Front end plate of a peristaltic pump head. Datums: shaft axis (x right, y up, seen from the front) and the inner face; front face 10 mm ahead.

- Bearing 10 × 19 × 5, 3.5 to 8.5 mm ahead of the inner face; 30 N radial.
- Rotor: sweeps 33.5 mm diameter, 2.8 mm into the plate.
- Three 6 mm rods, tapped M3, at (-36, -2) and (±19, -14), entering 1 mm.
- Latch bar, 6 mm square, at (40, -1.7), running to the front face, screwed on from the right; 20 N up or down.
- Trigger pin, 3 mm, at (26.5, -19.5), entering 5.8 mm. Fingers reach it from below right.
- Second head in front: M4 screws at (±31.7, -12.7), 4.3 mm pegs, 4 mm long, at (±18.4, 0).
- A 2.5 mm key must pass through those threads to screws behind.
- A flat 1.5 mm cover closes the front.
- 2,000 a year.

So many seats and bosses in one piece call for a moulding, and ABS is stiff enough: 30 N on a 19 × 5 mm seat is only 0.3 MPa.

A solid 10 mm plate would sink and warp. The field inside the rim is therefore cored from the front down to a 3 mm web, with bosses left where something is fixed. A ledge round the field carries the cover, which hides the rod screws.

The bearing seat is bored after moulding to 18.95 mm, for a press fit, and a 16.5 mm lip stops the ring. Behind it a recess of 34.8 mm, 3.4 mm deep, clears the rotor by about 0.6 mm.

The holes for the M4 inserts go right through, so the key reaches the screws behind. The bar lies in an open notch in the right edge. The lower right corner is cut away for the finger on the trigger.

The model, in CadQuery:

```python
"""Front plate."""

from math import radians, tan
import cadquery as cq

FINE_DRAFT = 0.6
PLAY = 0.2  # of a fit in a moulding
PILOT_PLAY = 0.1  # of the rods in their seats
PLATE_T, GAP = 10, 16.4
HEAD_L = 2 * PLATE_T + GAP
PLATE_X = 43
PLATE_TOP = 26.4
PLATE_FOOT = -34.9
PLATE_WEB = 3
COVER_T = 1.5
MOUNTS = [(-31.7, -12.7), (31.7, -12.7)]
INSERT = (5.6, 8)  # M4, drawn at the root of its knurl
DOWELS, DOWEL_D, PEG_L = [(-18.4, 0), (18.4, 0)], 4.4, 4  # holes for a second head's pegs, and the pegs' length
HOOK = (-36, -2)
ROD_D = 6
ROD_SINK = 1
RODS = [HOOK, (-19, -14), (19, -14)]
BAR = 6
BAR_AT = (40, -1.7)
BAR_IN, BAR_TOP, BAR_UNDER = BAR_AT[0] - BAR / 2, BAR_AT[1] + BAR / 2, BAR_AT[1] - BAR / 2
PIN_D = 3
TRIGGER_AT = (26.5, -19.5)
BEARING_SEAT = 18.95
BEARING_LIP = 16.5
RING_D = 24.3
ROLLER_R = 13
BUSH = (3.04, 4.5, 5, 7.5, 0.75)  # bore, outside, length, flange, its thickness
DISC_T = 2.5
DISC_SPAN = 17
RECESS_R = ROLLER_R + BUSH[3] / 2 + 0.65  # in the plates, clear of the bushes' flanges
DISC_Y = ((HEAD_L - DISC_SPAN) / 2 - DISC_T, (HEAD_L + DISC_SPAN) / 2)


def outline(*corners):
    """A polygon; a third number rounds that corner."""
    wire = cq.Wire.makePolygon([cq.Vector(c[0], c[1], 0) for c in corners], close=True)
    for x, y, *radius in corners:
        if radius:
            corner = cq.selectors.NearestToPointSelector((x, y, 0)).filter(wire.Vertices())
            wire = wire.fillet2D(radius[0], corner)
    return wire


def drafted(shape, z0, z1, angle=FINE_DRAFT):
    """A flat shape, extruded from z0 to z1 and narrowing on the way."""
    prism = cq.Workplane("XY").add(shape).toPending().extrude(abs(z1 - z0), combine=False, taper=angle)
    if z1 < z0:
        prism = prism.mirror("XY")
    return prism.translate((0, 0, z0))


def cones(r0, r1, height, points=((0, 0),)):
    """Upright cones that stand on z = 0."""
    cone = cq.Solid.makeCone(r0, r1, height)
    return cq.Workplane("XY").pushPoints(list(points)).eachpoint(lambda loc: cone.moved(loc))


def insert_holes(depth):
    """The tapered holes of the heat-set inserts."""
    mouth = INSERT[0] / 2 + 0.04
    return cones(mouth - depth * tan(radians(FINE_DRAFT)), mouth, depth, MOUNTS).translate((0, 0, PLATE_T - depth))


def plate_outline():
    return outline((-PLATE_X, PLATE_FOOT, 3), (8, PLATE_FOOT, 3), (8, -25.1, 2), (26.8, -25.1), (PLATE_X, -8.9), (PLATE_X, PLATE_TOP, 3), (-PLATE_X, PLATE_TOP, 3))


def panel_outlines(inset=0.0):
    """The field inside a plate's rim, as two overlapping outlines."""
    fields = [
        outline((-40, -32), (5, -32), (5, -22.1, 5), (16.6, -22.1), (33.7, -5), (33.7, 23.4), (-40, 23.4)),
        outline((0, 4), (40, 4), (40, 23.4), (0, 23.4)),
    ]
    if inset:
        fields = [field.offset2D(-inset, "intersection")[0] for field in fields]
    return fields


def band_pockets():  # coring of the wide rim
    return [outline((18.5, -23.4), (24.5, -23.4), (21.5, -20.2)), outline((35.5, -6.5), (37.6, -11.6), (41, -8.2), (41, -6.5))]


seat, recess = PLATE_T - COVER_T, PLATE_T - DISC_Y[0] + 0.6

part = drafted(plate_outline(), 0, PLATE_T).faces(">Z").edges().fillet(0.8)
for field in panel_outlines():
    part = part.cut(drafted(field, PLATE_T, seat))
for field in panel_outlines(1.1):
    part = part.cut(drafted(field, seat, PLATE_WEB))

part = (
    part
    .union(cones(RECESS_R + 2.4, RECESS_R + 2.2, recess + 2.5))  # bosses under the cover
    .union(cones(RING_D / 2 + 0.1, RING_D / 2, PLATE_T))
    .union(cones(4.2, 4, seat, DOWELS))
    .union(cones(4.3, 4.2, PLATE_T, MOUNTS[:1]))
    .union(cones(5.1, 5, seat, MOUNTS))
    .union(drafted(outline((29, BAR_UNDER), (35, BAR_UNDER), (35, BAR_TOP), (29, BAR_TOP)), 0, seat))
)

part = (
    part
    .cut(cones(RECESS_R, RECESS_R - 0.1, recess))
    .cut(cq.Workplane("XY").circle(BEARING_SEAT / 2).extrude(seat))
    .cut(cq.Workplane("XY").circle(BEARING_LIP / 2).extrude(2 * PLATE_T))
    .cut(cq.Workplane("XY").pushPoints(RODS).circle((ROD_D + PILOT_PLAY) / 2).extrude(ROD_SINK))
    .cut(cq.Workplane("XY").pushPoints(RODS).circle(1.7).extrude(2 * PLATE_T))
    .cut(cones(PIN_D / 2 + 0.12, PIN_D / 2 + 0.06, 6, [TRIGGER_AT]))
    .cut(cq.Workplane("XY", origin=(0, 0, PLATE_T)).pushPoints(DOWELS).circle(DOWEL_D / 2).extrude(-(PEG_L + 0.5)))
    .cut(insert_holes(PLATE_T))
)
for pocket in band_pockets():
    part = part.cut(drafted(pocket, 0, PLATE_T - 2.5))

part = (
    part
    .cut(cq.Workplane("XY").center(*BAR_AT).rect(BAR, BAR + PLAY).extrude(PLATE_T))
    .cut(cq.Workplane("YZ", origin=(BAR_IN, BAR_AT[1], PLATE_T / 2)).circle(1).extrude(-7))
)

result = part
```
